Three of these grip the work in a lathe chuck, so 4,500 are needed a year. Each bolts to a slide and can be used either way round.

Datum: the slide's seat, at the middle of its cross slot. The slot is 20 mm wide, 5.5 mm deep and 26 mm long. A tongue 11.98 mm wide and 3 mm high runs lengthwise beyond 28 mm on either side. Two M12 screws, 30 mm long with 18 mm heads, sit 20 mm to each side and must enter 19 mm. The chuck's face lies 6 mm below the seat.

The datum can be set from 45 to 87 mm off the chuck axis; turned round, from 80 to 121 mm. The jaws must hold bars of 10 to 225 mm and bores of 110 to 230 mm, without touching each other at 120°. Tips may stand 65 mm above the seat.

Each jaw takes 61.7 kN, at 3,500 rpm, in coolant and chips.

Gripping faces must bite while the body stays tough, so the jaw is milled from 16MnCr5, case-hardened, blackened, and ground bright on its gripping faces.

The nose stands 41 mm in front of the tenon's middle, so at the 45 mm setting it closes on an 8 mm bar. A 9.5 mm land and flanks parallel to the lines between the jaws leave about 2 mm between neighbours there.

Two steps, 0.5 and 42 mm behind the middle, face outward for bores. Turned round, they hold large bars. Their treads are 36 and 22 mm high, on a jaw 50 mm high. Undercuts at the step roots let work sit square, and flutes and cross grooves help the faces bite.

The tenon is 19.98 mm wide, but the tongue's groove splits it. That leaves 14 × 5 mm in contact: 61.7 kN / 70 mm² ≈ 880 MPa, so both faces must be hard.

Screw heads sit in 20 mm counterbores, 11 mm above the seat, which gives the 19 mm of thread.

The part in FreeCAD (millimetres):

```python
"""Top jaw."""

from math import radians, tan

import FreeCAD as App
import Part
from FreeCAD import Vector

PLAY = 0.04  # off the shaft of a ground running fit
TENON_W = 20
TENON_H = 5
TONGUE_W = 12
TONGUE_H = 3
SEAT_GAP = 0.5
JAW_SCREW_X, JAW_SINK_D, JAW_SINK_Z = 20, 20, 11
JAW_HOLE_D = 13
TOP_X, TOP_L, TOP_W, TOP_H, TOP_CHAMFER, LAND_W, BEVEL = -41, 92, 34, 50, 2, 9.5, 30
STEP_H, CROWN_W, CROWN, RUN_OUT_X = 14, 22, 2, 13.2
STEPS = ((0.5, TOP_H - STEP_H), (42, TOP_H - 2 * STEP_H))  # x of the gripping face, z of the tread
SERRATION, FLUTES, FLUTE_DEPTH, NOSE_GROOVES, NOSE_GROOVE_DEPTH = 4, 6, 0.7, 11, 1.2
STEP_GROOVES, STEP_GROOVE_W, STEP_GROOVE_DEPTH = (5, 9.5), 1.5, 1
ROOT_W, ROOT_ANGLE, ROOT_X, ROOT_L = 2, 15, 2.5, 6  # undercut at the root of a step
SPOT_AT, SPOT_D, SPOT_DEPTH = (-23.5, 13.5), 10, 0.5
X, Y, Z = Vector(1, 0, 0), Vector(0, 1, 0), Vector(0, 0, 1)


def prism(points, sweep):
    """Closed outline through the points, extruded along the sweep."""
    return Part.Face(Part.makePolygon(points + [points[0]])).extrude(sweep)


def diamond(centre, u, v, sweep):
    """Square bar with its corners at u and v either side of the centre."""
    return prism([centre + u, centre + v, centre - u, centre - v], sweep)


def flutes(x, z, height, count):
    """Upright serrations of a gripping face."""
    return [diamond(Vector(x, (i - (count - 1) / 2) * SERRATION, z), X * FLUTE_DEPTH, Y * FLUTE_DEPTH, Z * height)
            for i in range(count)]


def crown(x):
    """Plan of a step's gripping face."""
    return [(x - CROWN, TOP_W / 2), (x, CROWN_W / 2), (x, -CROWN_W / 2), (x - CROWN, -TOP_W / 2)]


SHOULDER_X, HEEL_X = TOP_X + (TOP_W - LAND_W) / 2 * tan(radians(BEVEL)), TOP_X + TOP_L
TOP_PLAN = [(TOP_X, -LAND_W / 2), (SHOULDER_X, -TOP_W / 2), (HEEL_X, -TOP_W / 2),
            (HEEL_X, TOP_W / 2), (SHOULDER_X, TOP_W / 2), (TOP_X, LAND_W / 2)]

jaw = prism([Vector(x, y, 0) for x, y in TOP_PLAN], Z * TOP_H)

# chamfers along the seat, which run out before the tenon
low, high, rise = TOP_CHAMFER + 0.5, 0.3, TOP_CHAMFER + 0.2
wedge = prism([Vector(0, -low, 0), Vector(0, low, 0), Vector(0, high, rise), Vector(0, -high, rise)], X * TOP_L)
run_out = Part.makeCone(low, high, rise, Vector(0, 0, 0), Z, 180).rotated(Vector(0, 0, 0), Z, 90)
seat_chamfer = wedge.fuse(run_out).removeSplitter()
for x, turn in ((RUN_OUT_X, 0), (-RUN_OUT_X, 180)):
    for y in (-(TOP_W + 1) / 2, (TOP_W + 1) / 2):
        jaw = jaw.cut(seat_chamfer.rotated(Vector(0, 0, 0), Z, turn).translated(Vector(x, y, 0)))

# tenon, chamfered at its ends
tenon_l = TENON_W - PLAY / 2
tenon_end = [(-TOP_W / 2, 0), (-TOP_W / 2, TOP_CHAMFER - TENON_H), (TOP_CHAMFER - TOP_W / 2, -TENON_H),
             (TOP_W / 2 - TOP_CHAMFER, -TENON_H), (TOP_W / 2, TOP_CHAMFER - TENON_H), (TOP_W / 2, 0)]
tenon = prism([Vector(-tenon_l / 2, y, z) for y, z in tenon_end], X * tenon_l)
jaw = jaw.fuse(tenon).removeSplitter()

# groove for the tongue
cutters = [Part.makeBox(2 * TOP_L, TONGUE_W, TOP_H,
                        Vector(-TOP_L, -TONGUE_W / 2, TONGUE_H + SEAT_GAP - TOP_H))]

for x, z in STEPS:
    cuts = [(0, z, TOP_H)] + [(STEP_GROOVE_DEPTH, z + h, STEP_GROOVE_W) for h in STEP_GROOVES]
    for depth, level, height in cuts:  # the step, and the grooves round its face
        plan = crown(x - depth) + [(TOP_L, -TOP_W), (TOP_L, TOP_W)]
        cutters.append(prism([Vector(px, py, level) for px, py in plan], Z * height))
    cutters += flutes(x, z, STEP_H, FLUTES)
    root = Part.makeBox(2 * ROOT_L, TOP_W, ROOT_W, Vector(-ROOT_L, -TOP_W / 2, 0))
    root.Placement = App.Placement(Vector(x + ROOT_X, 0, z), App.Rotation(Y, -ROOT_ANGLE)) * root.Placement
    cutters.append(root)

# serrations of the nose
cutters += flutes(TOP_X, 0, TOP_H, 2)
for i in range(NOSE_GROOVES):
    cutters.append(diamond(Vector(TOP_X, -TOP_W, TOP_H - SERRATION * (i + 1)),
                           X * NOSE_GROOVE_DEPTH, Z * NOSE_GROOVE_DEPTH, Y * (2 * TOP_W)))

# counterbored screw holes
for x in (-JAW_SCREW_X, JAW_SCREW_X):
    cutters.append(Part.makeCylinder(JAW_HOLE_D / 2, TOP_H + TENON_H, Vector(x, 0, -TENON_H)))
    cutters.append(Part.makeCylinder(JAW_SINK_D / 2, TOP_H, Vector(x, 0, JAW_SINK_Z)))

# spot for the jaw's number
cutters.append(Part.makeCylinder(SPOT_D / 2, SPOT_DEPTH, Vector(SPOT_AT[0], -TOP_W / 2, SPOT_AT[1]), Y))

for cutter in cutters:
    jaw = jaw.cut(cutter)

result = jaw.removeSplitter()
Part.show(result)
```
